Please design the support for the two-pole breaker of a battery case. The breaker clips onto a 35 x 1 rail to IEC 60715 and is 36 wide over its poles, which lie one above the other. Its nose passes a 46 x 37 window in the rear panel.

Measured from the window's centre on the panel's inner face, the rail's front face must lie 57.8 behind, so that the nose stands out by the right amount. The panel is 1.2 thick and has 4.5 holes 25 above and below the centre. M4 screws enter from outside, and nobody can hold a nut behind them.

A hand moves the handle sideways with 30 N, about 20 mm outside the panel. Dry indoor air, 4,000 a year.

One strip can be both rail and support. It is folded into a hat whose web is the rail face, 35 wide and 1 thick, 57.8 behind the panel. The legs stand 38 apart inside, which leaves 1 mm each side of the 36 mm breaker.

Galvanised sheet needs no further coat here. The strip is blanked and formed on a multi-slide. An M4 thread would have less than two turns in 1 mm sheet, so each foot has a 5.4 hole for a self-clinching nut, 25 from the centre. The holes are drilled after forming. Each foot ends 7 from the hole's centre, 32 from the window's. An M4 clinch nut needs 6.9; a foot that ended at 6 would be 0.9 short, and its edge would bulge when the nut is pressed in.

The legs narrow from 35 to 16 at the feet. The handle's 30 N acts about 27 mm from the end of the narrow part. That gives 815 N·mm on two legs with 85 mm³ together, or about 10 MPa. Each 1 mm foot is twisted by half of 30 x 21 N·mm; even without the panel's support that is 60 MPa.

The model, in FreeCAD:

```python
"""Pack breaker bracket. The origin is the window's centre on the panel's inner face; +Y is up and +Z points out of the case."""

import FreeCAD as App
import Part
from FreeCAD import Vector
import math

PLATE_T = 1.2  # the rear panel
COVER_T = 1.0  # this strip
CLINCH = {3: (4.2, 6.3, 1.5), 4: (5.4, 7.9, 2), 5: (6.4, 8.7, 2)}  # hole, body and height of self-clinching nuts
PACK_STRAP_SCREWS = 50
FOOT_EDGE = 7  # from a hole's centre to the foot's end; an M4 clinch nut needs 6.9
PACK_PROUD = 9
POLE_W = 18
RAIL_DEPTH = 68
DIN_RAIL = 35
STRAP_TAPER = (6, 30)  # between these depths a bracket's legs widen to its rail


def above(pitch, at=(0, 0)):
    return [(at[0], at[1] - pitch / 2), (at[0], at[1] + pitch / 2)]


def rounded(corners):
    """Face inside square corners, each given as a point and its radius; the last corner is sharp."""
    edges = []
    last = corners[-1][0]
    for i, (p, r) in enumerate(corners):
        u = (corners[i - 1][0] - p).normalize()
        v = (corners[(i + 1) % len(corners)][0] - p).normalize()
        start, end = p + u * r, p + v * r
        edges.append(Part.LineSegment(last, start).toShape())
        if r:
            middle = p + (u + v) * (r * (1 - math.sqrt(0.5)))
            edges.append(Part.Arc(start, middle, end).toShape())
        last = end
    return Part.Face(Part.Wire(edges))


def folded(path, t):
    """Section in YZ of sheet folded square at an inside radius of t; the metal lies to the left of the path."""
    points = [Vector(0, y, z) for y, z in path]
    lefts = [Vector(1, 0, 0).cross((b - a).normalize()) * t for a, b in zip(points, points[1:])]
    front, back = [], []
    for p, a, b in zip(points[1:], lefts, lefts[1:]):
        left_turn = a.cross(b).x > 0
        front.append((p, 2 * t if left_turn else t))
        back.append((p + a + b, t if left_turn else 2 * t))
    return rounded(
        [(points[0], 0)] + front + [(points[-1], 0), (points[-1] + lefts[-1], 0)]
        + back[::-1] + [(points[0] + lefts[0], 0)]
    )


def holes(spots, d, depth):
    return [Part.makeCylinder(d / 2, depth, Vector(x, y, -depth)) for x, y in spots]


poles = 2
proud = PACK_PROUD
pitch = PACK_STRAP_SCREWS
size = 4

deep, leg, toe = RAIL_DEPTH - proud - PLATE_T, poles * POLE_W / 2 + COVER_T, pitch / 2 + FOOT_EDGE
section = folded([(toe, 0), (leg, 0), (leg, -deep), (-leg, -deep), (-leg, 0), (-toe, 0)], COVER_T)
strap = section.translated(Vector(-DIN_RAIL / 2, 0, 0)).extrude(Vector(DIN_RAIL, 0, 0))

# the legs narrow toward the feet
outline = [(2 * size, 0), (2 * size, -STRAP_TAPER[0]), (DIN_RAIL / 2, -STRAP_TAPER[1]), (DIN_RAIL / 2, 0), (2 * size, 0)]
side = Part.Face(Part.makePolygon([Vector(x, -toe, z) for x, z in outline])).extrude(Vector(0, 2 * toe, 0))
strap = strap.cut([side, side.mirror(Vector(0, 0, 0), Vector(1, 0, 0))])

strap = strap.cut(holes(above(pitch), CLINCH[size][0], COVER_T))

result = strap
Part.show(result)
```
